- A drone's arm folds on a ring that sits on a stub of the hull. This piece closes the hinge from above: it centres the ring's upper end, keeps it from lifting and keeps a sprung pawl in its guide.
- Datum: hinge axis, at the level of the hull's bosses; z up, mm.
- Hull: two bosses at (−6.84, ±3.95), top at z 0, for 1.7 screws.
- Ring: ABS, top at z −0.1, 6.8 high, 10.2 across, bore 6.4 with 0.3 chamfers, turning up to 117° by hand.
- Pawl: acetal, greased, 3 wide, top at z −0.1, sliding along −x from 4.4 to 11.4.
- Wires: three, 0.9 thick, pass up the axis and twist with the fold.
- Room: a wall stands at x 3.8.
- Load: 1.13 N of lift at 87 from the axis. In a crash the hull's rim catches the arm.
- 400,000 a year.

The lift tilts the ring with 1.13 N × 87 mm = 0.1 N·m. A thin plate alone would bend under that, so the piece carries a stub of its own, 6.2 mm across and 1.7 mm long, in the ring's bore. The two stubs each reach 1.6 mm into the ring. Less the chamfers, this one bears over 1.0 mm and the hull's over 1.3 mm, with middles 5.05 mm apart. The moment becomes a side force of about 19.5 N on each, or 3.1 MPa on this one, which is little for acetal.

The plate above it is 1.2 mm thick. It reaches back over the pawl to two ears with 1.95 mm screw holes, and stops at x 3.6, just short of the wall.

The wires go through a 4 mm bore, whose ends are rounded by 0.5 mm because the bundle rubs there at every fold. The stub's tip is chamfered to find the ring.

Acetal slides well against the arm's ABS. The pawl is acetal too, and that pair wears and squeaks when dry, so the pawl's top needs grease as well; it moves only 1 mm under the plate and hardly presses on it. The piece moulds in a plain two-part tool, and the same one serves all four hinges.

The model, in build123d:

```python
"""Hinge retainer. Keeps an arm's ring on its stub, and the pawl in its guide."""

import math
from build123d import *

WALL = 1.2
DRAFT = 1.0
DEEP_DRAFT = 0.6
STUB_D = 6.2
STUB_BORE = 4
STUB_H = 1.7
EAR_R, EAR_ANGLE, RETAINER_TIP = 7.9, 150, 3.6  # the tip stays clear of the wall at x 3.8
CLEAR = 1.95


def tan(degrees):
    return math.tan(math.radians(degrees))


def polar(r, degrees, about=(0, 0)):
    return about[0] + r * math.cos(math.radians(degrees)), about[1] + r * math.sin(math.radians(degrees))


def corners(points):
    """Each corner of a closed outline: its place, the ways to its neighbours, its mitre inward, and whether it is convex."""
    at = [Vector(p[0], p[1]) for p in points]
    turn = math.copysign(1, sum(a.cross(b).Z for a, b in zip(at, at[1:] + at[:1])))
    for before, here, after in zip(at[-1:] + at[:-1], at, at[1:] + at[:1]):
        a, b = (before - here).normalized(), (after - here).normalized()
        m, n = Vector(a.Y, -a.X) * turn, Vector(-b.Y, b.X) * turn
        yield here, a, b, (m + n) / (1 + m.dot(n)), b.cross(a).Z * turn > 0


def inset(points, by):
    """The outline moved inward; its corner radii follow."""
    radii = [p[2] if len(p) > 2 else 0 for p in points]
    return [(*tuple(here + mitre * by)[:2], r and max(r - by * (1 if convex else -1), 0.2)) for (here, _, _, mitre, convex), r in zip(corners(points), radii)]


def outline(points, level, plane=Plane.XY):
    """A closed wire of lines and corner arcs through (x, y, radius)."""
    spot, marks = lambda v: plane.from_local_coords((v.X, v.Y, level)), []
    for (here, a, b, _, _), p in zip(corners(points), points):
        r, half = p[2] if len(p) > 2 else 0, math.acos(a.dot(b)) / 2
        marks.append([here + a * (r / math.tan(half)), here + (a + b).normalized() * (r / math.sin(half) - r),
                      here + b * (r / math.tan(half))] if r else [here])
    edges = []
    for this, following in zip(marks, marks[1:] + marks[:1]):
        edges += [Edge.make_three_point_arc(*map(spot, this))] if len(this) == 3 else []
        edges.append(Edge.make_line(spot(this[-1]), spot(following[0])))
    return Wire(edges)


def stack(layers, plane=Plane.XY):
    """A solid ruled through (outline, level) layers."""
    return Solid.make_loft([outline(points, level, plane) for points, level in layers], ruled=True)


def prism(points, start, end, draft=DRAFT, plane=Plane.XY):
    """The outline at start, drawn to end; it narrows on the way by the draft."""
    return stack([(inset(points, 0), start), (inset(points, abs(end - start) * tan(draft)), end)], plane)


def post(at, d, start, end, draft=DEEP_DRAFT, plane=Plane.XY):
    """A round boss or core pin, d across at start, narrowing toward end."""
    base = Plane(plane.from_local_coords((at[0], at[1], start)), x_dir=plane.x_dir, z_dir=plane.z_dir * math.copysign(1, end - start))
    length = abs(end - start)
    return Solid.make_cone(d / 2, d / 2 - length * tan(draft), length, base) if draft else Solid.make_cylinder(d / 2, length, base)


ear_x, ear_y = polar(EAR_R, EAR_ANGLE)
with BuildPart() as retainer:
    add(prism([(RETAINER_TIP, -4.2, 3.6), (RETAINER_TIP, 4.2, 3.6), (ear_x - 1.9, ear_y + 2.2, 1.8), (ear_x - 1.9, -ear_y - 2.2, 1.8)], 0, WALL, 2))
    add(post((0, 0), STUB_D, 0, -STUB_H, 0))
    add([post((0, 0), STUB_BORE, -2, 2, 0), *(post((ear_x, y), CLEAR, -1, 2, 0) for y in (ear_y, -ear_y))], mode=Mode.SUBTRACT)
    chamfer(retainer.edges().filter_by(GeomType.CIRCLE).filter_by(lambda e: abs(e.radius - STUB_D / 2) < 0.01).sort_by(Axis.Z)[0], 0.3)
    fillet(retainer.edges().filter_by(GeomType.CIRCLE).filter_by(lambda e: abs(e.radius - STUB_BORE / 2) < 0.01), 0.5)  # spares the wires

result = retainer.part
```
